Two openings in a carrier's deck give access to the electronics below, and each needs a lid that keeps rain out; 120 a year. The opening is 324 × 344 mm with 10 mm corners in 5 mm plate. Steel bars just beneath that plate run across both ends, each with two M6 threads, 140 mm from the middle lengthways and 80 to either side. Tools with flat undersides are set down on the deck, so nothing may stand above it, and a person of 100 kg may step on the lid when the deck is bare. It should lift out by hand once it is unscrewed; a closed cup, 60 mm across, can be welded below to keep rain out of any grip.

Nothing may stand proud, so the lid lies in the opening and is as thick as the deck: 5 mm S235, laser-cut to 322 × 342 with 9 mm corners. That leaves 1 mm all round for paint and sealant.

Four M6 countersunk screws hold it on the bars, at ±140 and ±80. The countersinks are 3.4 deep where they meet the 6.6 mm holes, so the heads lie flush and 1.6 mm of plate remains under them.

A 32 mm finger hole, 115 from the middle toward one side, lets a hand pull the lid free of its sealant. The cup fits round it from below.

A person's 1 kN in the middle of the 280 mm between the two rows of screws, taken as a simple strip less the hole, gives 70 N m / 1,292 mm³ = 54 MPa, so the lid needs no ribs.

The model, in CadQuery:

```python
"""Hatch."""

import cadquery as cq

CORNERS = [(1, 1), (1, -1), (-1, 1), (-1, -1)]
CLEAR = {3: 3.4, 4: 4.5, 5: 5.5, 6: 6.6, 8: 9, 10: 11, 12: 13.5, 16: 17.5, 20: 22}  # ISO 273 medium
SHEET = 5
LEDGE = 20
LEDGE_HOLES = 160
TUBE = 60
BAY, HATCH = 360, (322, 342, 9)  # pitch of the deck's tubes that the bars are welded to; the lid's size along and across the carrier, and its corner radius
FINGER_Y = -115
FINGER_D = 32

HATCH_LEDGE_X = (BAY - TUBE - LEDGE) / 2
HATCH_SCREWS = [(a * HATCH_LEDGE_X, b * LEDGE_HOLES / 2) for a, b in CORNERS]

length, width, corner = HATCH

hatch = (
    cq.Workplane("XY")
    .rect(length, width)
    .extrude(-SHEET)
    .edges("|Z")
    .fillet(corner)
    # Countersinks for ISO 10642 heads.
    .pushPoints(HATCH_SCREWS)
    .cskHole(CLEAR[6], 2 * 1.12 * 6, 90)
    .pushPoints([(0, FINGER_Y)])
    .hole(FINGER_D)
)

result = hatch
```
